A slope mower's tool swings about a lengthwise tube at the front of the frame, and we need the front support that joins this tube to the deck. The tube is steel, 82.55 mm outside and 98 mm long; its axis runs 45 mm above the flat steel deck. The support's rear face stands 23 mm behind the tube's front end. A second support, 67 mm further back, shares the load.

If the tool snags, this support gets 43 kN sideways at the tube's axis, in either direction. Two stop pegs swing past on both sides and come within 74 mm of the tube's vertical centre plane. It works outdoors in wet grass, and we build 150 a year.

The load lies in the plane of a plate that stands across the deck, so one flat plate is enough: 9.53 mm S355, laser cut, welded to deck and tube, and powder coated with the frame.

It is 140 mm wide, which leaves about 4 mm to the pegs on each side. The tube's hole is 82.8 mm, so the tube slides in before welding. Under it only 3.6 mm of plate would remain above the deck, a strip too thin to weld or to carry anything. A 44 mm wide gap removes it and leaves two feet of 48 mm.

At the deck, 43 kN × 45 mm bends the feet with about 64 MPa, and the shear is 47 MPa. Above the tube the plate keeps 14.6 mm, so the ring stays closed there, and the upper corners are sloped and rounded.

CAD program (build123d, mm):

```python
"""Nose plate. The origin lies on the tube's axis, in the plate's rear face; y points up from the deck and z forward."""

from math import acos, sin, tan
from build123d import *

Z = Vector(0, 0, 1)
T10 = 9.53
DECK_Z = 395
SWING_Z = 440
SWING_D = 60
SWING_TUBE = (377, 475)
SWING_BUSH = (SWING_D + 8, 30, SWING_D + 18)
SWING_SLEEVE = (82.55, SWING_BUSH[0], SWING_TUBE[1] - SWING_TUBE[0], 1)  # outside, bore, length, chamfer


def at(point, way=Z, x=None):
    """The place whose z axis points along way."""
    return Plane(point, x_dir=x, z_dir=way).location


def outline(corners, plane=Plane.XY):
    """A face through corners (x, y) or (x, y, radius)."""
    points, turns = [Vector(c[0], c[1]) for c in corners], []
    for k, corner in enumerate(corners):
        p, r = points[k], corner[2] if len(corner) > 2 else 0
        if r:
            back, on = (points[k - 1] - p).normalized(), (points[(k + 1) % len(points)] - p).normalized()
            half = acos(back.dot(on)) / 2
        turns.append((p + back * (r / tan(half)), p + (back + on).normalized() * (r / sin(half) - r), p + on * (r / tan(half))) if r else (p,))
    with BuildSketch(plane) as face:
        with BuildLine():
            for before, turn in zip(turns[-1:] + turns, turns):
                if (turn[0] - before[-1]).length > 1e-6:
                    Line(before[-1], turn[0])
                if len(turn) > 1:
                    ThreePointArc(*turn)
        make_face()
    return face.sketch


def block(xs, ys, zs, r=0, mode=Mode.ADD):
    """A box between the given limits, its upright edges rounded."""
    extrude(outline([(xs[i], ys[j], r) for i, j in ((0, 0), (1, 0), (1, 1), (0, 1))], Plane.XY.offset(zs[0])), zs[1] - zs[0], Z, mode=mode)


def barrels(points, way, d, length, mode=Mode.ADD):
    with Locations(*[at(p, way) for p in points]):
        Cylinder(d / 2, length, align=(Align.CENTER, Align.CENTER, Align.MIN), mode=mode)


def holes(points, way, d, depth):
    barrels(points, way, d, depth, Mode.SUBTRACT)


half = [(70, 30, 10)]

with BuildPart() as p:
    corners = [(half[0][0], DECK_Z - SWING_Z), *half, (34, 56, 20)]
    extrude(outline(corners + [(-x, *rest) for x, *rest in corners[::-1]]), T10, Z)
    holes([(0, 0)], Z, SWING_SLEEVE[0] + 0.25, T10)
    block((-22, 22), (DECK_Z - SWING_Z, 0), (0, T10), mode=Mode.SUBTRACT)

result = p.part
```
